The input shaft of a small reducer carries a straight-toothed mitre gear that pushes it toward the reducer with 50 N. The shaft must be held both ways, and none of this thrust may reach the reducer's thin flexible cup. Design the housing for the shaft's two ball bearings, 12 × 24 × 6 mm. From the reducer's back face, one bearing starts at 0 and the other ends at 44.5 mm, right under the gear. The back is a wall 3 mm thick, with a 30 mm hole and four M3 threads on a 38 mm circle. Round it the wrist casting leaves a space 47 mm across and 7 mm high, then a 28 mm bore. The mesh needs the shaft true to the reducer. Yearly need is 600.

Both bearings must share one axis with the reducer, so I make a single turned sleeve in C45 and grind its spigot, barrel and two seats. The spigot, 29.96 mm across and 2 mm long, centres it in the hole. A 45 mm flange, 3 mm thick, takes the four M3 screws, and their heads stay 1 mm under the casting. The barrel is 27.96 mm to slide into the 28 mm bore, which leaves 2 mm of wall round the bearings; steel keeps that thin wall round. The outer rings press in by 0.01 mm from each end, up to a 21 mm bore between them. Its two shoulders hold the shaft both ways, and the one next to the gear leads the 50 N through the flange into the reducer's case. The bearing centres are 38.5 mm apart, which steadies the gear.

CAD program (build123d, mm):

```python
"""Input housing. Its two shoulders hold the J6 input shaft's bearings both ways, and lead the mitre gear's thrust of 50 N into the reducer's case.
z = 0 is the spigot's end; the reducer's back face lies at z = 2, and the gear is toward +z"""

import math
from dataclasses import dataclass
from build123d import *

UP = (0, 0, 1)
STOCK = 3
LEAD = 0.6
CLEAR = {3: 3.4, 4: 4.5, 5: 5.5, 6: 6.6, 8: 9, 10: 11, 12: 13.5, 16: 18}
SPIGOT_PLAY = 0.04
PRESS = 0.01
POINT = math.tan(math.radians(20))
SUNK_HEAD = (17.9, 4.96)  # ISO 10642 M8


def turns(count, first=0):
    return [first + 360 * k / count for k in range(count)]


@dataclass(frozen=True)
class Wave:
    """Strain wave unit with a crossed roller bearing: output face on z = 0, input toward +z."""
    outside: float
    body: float
    output: float
    flange_from: float
    flange_to: float
    body_to: float
    case_circle: float
    case_screws: int
    case_screw: int
    output_circle: float
    output_screws: int
    output_screw: int
    first_screw: float
    dowel: tuple
    shaft: float
    shaft_to: float
    bore: float


J6_GEAR = Wave(96, 70, 56, -6, 6, 34, 82, 8, 5, 44, 8, 4, 22.5, (44, 180), 15, 91, 0)
NOSE_Z = -97
J6_OUTPUT_Z = NOSE_Z - J6_GEAR.flange_to
SHAFT_BEARING = (12, 24, 6)
MITRE_MOUNT = 24
MITRE_BORE = 10
SHIM, INPUT_BEARING = (MITRE_BORE, 16, 0.5), SHAFT_BEARING  # DIN 988, picked to set the mesh; two of these bearings hold the J6 input shaft
INPUT_BORE, INPUT_SPIGOT, INPUT_FLANGE, INPUT_CIRCLE, INPUT_SCREW = 28, (30, 2), (45, 3), 38, 3  # their housing, on the back of the J6 reducer
MITRE_SHOULDER = MITRE_MOUNT + SHIM[2]


def plane(at, way):
    """The plane through a point that looks the given way."""
    return Plane(at, x_dir=(0, 0, 1) if way[0] and way[1] else (0, 1, 0) if way[0] else (1, 0, 0), z_dir=way)


def ring(at, way, circle, angles):
    return [plane(at, way).from_local_coords((circle / 2 * math.cos(math.radians(a)), circle / 2 * math.sin(math.radians(a)))) for a in angles]


def turned(profile, at=(0, 0, 0), way=UP):
    """A body of revolution from (radius, height) points; a third number rounds that corner."""
    with BuildPart() as part:
        with BuildSketch(Plane.XZ) as section:
            with BuildLine():
                Polyline(*[p[:2] for p in profile], close=True)
            make_face()
            for r, z, *corner in profile:
                if corner:
                    fillet(section.vertices().sort_by_distance((r, z, 0))[0], corner[0])
        revolve(axis=Axis.Z)
    return plane(at, way).location * part.part


def tube(bore, outside, z0, z1, at=(0, 0, 0), way=UP):
    return turned([(bore / 2, z0), (outside / 2, z0), (outside / 2, z1), (bore / 2, z1)], at, way)


@dataclass
class Turning:
    """A turned shape from z = 0. A step is (diameter, where it ends), and a cone has its end diameter as well."""
    outside: list
    inside: list = ()
    edge: float = LEAD

    @property
    def length(self):
        return self.outside[-1][1]

    def line(self, bore=False):
        """The outside or the bore as (radius, z) points, with a chamfer on each corner that stands out."""
        steps, inward, points, start = self.inside if bore else self.outside, 1 if bore else -1, [], 0
        for k, (d, end, *cone) in enumerate(steps):
            r0, r1, edge = d / 2, (cone[0] if cone else d) / 2, self.edge
            before, after = points[-1][0] if k else inward * 1e3, steps[k + 1][0] / 2 if k + 1 < len(steps) else inward * 1e3
            points += [(r0 + inward * edge, start), (r0, start + edge)] if (before - r0) * inward > edge else [(r0, start)] * (before != r0)
            points += [(r1, end - edge), (r1 + inward * edge, end)] if (after - r1) * inward > edge else [(r1, end)]
            start = end
        return points

    def solid(self):
        return turned([*self.line(), *(self.line(bore=True) or [(0, 0), (0, self.length)])[::-1]])


@dataclass
class Cut:
    """A machined feature. It starts at its places on a face that looks `way`, and clears `above` over them."""
    kind: str
    name: str
    way: tuple
    places: list
    size: object
    depth: float = 0
    above: float = 0
    corner: float = 0
    pitch: float = 0
    point: float = POINT
    path: tuple = ()

    @property
    def core(self):
        return round(self.size - self.pitch, 2)

    @property
    def drilled(self):
        return self.depth + 2.5 * self.pitch

    def shape(self):
        top = self.above + 0.01
        if self.kind in ("pocket", "slot"):
            with BuildPart() as pocket:
                with BuildSketch(Plane.XY.offset(-self.depth)):
                    if self.kind == "slot":
                        SlotOverall(*self.size[::-1], rotation=90)
                    else:
                        RectangleRounded(*self.size, self.corner)
                extrude(amount=self.depth + top)
            return pocket.part
        if self.kind == "track":  # an end mill of this size runs along the path
            with BuildPart() as track:
                with BuildSketch(Plane.XY.offset(-self.depth)):
                    for start, end in zip(self.path, self.path[1:]):
                        SlotCenterPoint((Vector(start) + Vector(end)) / 2, end, self.size)
                extrude(amount=self.depth + top)
            return track.part
        if self.kind == "spigot":  # all between two diameters is cleared; the inner one is left standing
            r, far = self.size[0] / 2, self.size[1] / 2
            return turned([(r, -self.depth), (far, -self.depth), (far, top), (r - LEAD, top), (r - LEAD, 0), (r, -LEAD)])
        if self.kind == "groove":
            return tube(*self.size, -self.depth, top)
        if self.kind == "back":  # cut from behind a flange
            return tube(0, self.size, -self.depth, 0)
        r = self.size / 2
        if self.kind == "tap":
            wall = [(0, -self.drilled - self.core / 2 * POINT), (self.core / 2, -self.drilled), (self.core / 2, -self.depth), (r, -self.depth)]
        elif self.kind == "sink":  # for a countersunk screw
            return turned([(0, -self.depth), (r, -self.depth), (r, r - SUNK_HEAD[0] / 2), (SUNK_HEAD[0] / 2, 0), (SUNK_HEAD[0] / 2, top), (0, top)])
        elif self.kind in ("drill", "ream"):
            wall = [(0, -self.depth - r * self.point), (r, -self.depth)]
        else:
            wall = [(0, -self.depth), (r, -self.depth)]
        mouth = [(r, -LEAD), (r + LEAD, 0), (r + LEAD, top)] if self.kind == "seat" else [(r, top)]
        return turned([*wall, *mouth, (0, top)])


def pocket(name, at, way, size, depth=0, above=2 * STOCK, corner=11):
    return Cut("pocket", name, way, [Vector(at)], size, depth, above, corner)


def drill(name, places, way, d, depth, above=0, point=POINT):
    return Cut("drill", name, way, list(map(Vector, places)), d, depth, above, point=point)


def machine(cuts):
    """Takes the machined features out of the part that is being built."""
    add([plane(p, cut.way).location * tool for cut in cuts for tool in [cut.shape()] for p in cut.places], mode=Mode.SUBTRACT)


TUBE_SCREWS = turns(4, 45)
INPUT_Z, INPUT_TOP = J6_GEAR.body_to - INPUT_SPIGOT[1], -J6_OUTPUT_Z - MITRE_SHOULDER  # the input housing's ends, from the J6 output face
INPUT_LONG = INPUT_TOP - INPUT_Z
INPUT_HOUSING = Turning([(INPUT_SPIGOT[0] - SPIGOT_PLAY, INPUT_SPIGOT[1]), (INPUT_FLANGE[0], INPUT_SPIGOT[1] + INPUT_FLANGE[1]), (INPUT_BORE - SPIGOT_PLAY, INPUT_LONG)],
                        [(INPUT_BEARING[1] - PRESS, INPUT_SPIGOT[1] + INPUT_BEARING[2]), (INPUT_BEARING[1] - 3, INPUT_LONG - INPUT_BEARING[2]), (INPUT_BEARING[1] - PRESS, INPUT_LONG)], 0.4)


def input_housing_cuts():
    return [drill("screws", ring((0, 0, INPUT_HOUSING.outside[1][1]), UP, INPUT_CIRCLE, TUBE_SCREWS), UP, CLEAR[INPUT_SCREW], INPUT_FLANGE[1] + 0.3)]


turning = INPUT_HOUSING
cuts = input_housing_cuts()

with BuildPart() as part:
    add(turning.solid())
    machine(cuts)

result = part.part
```
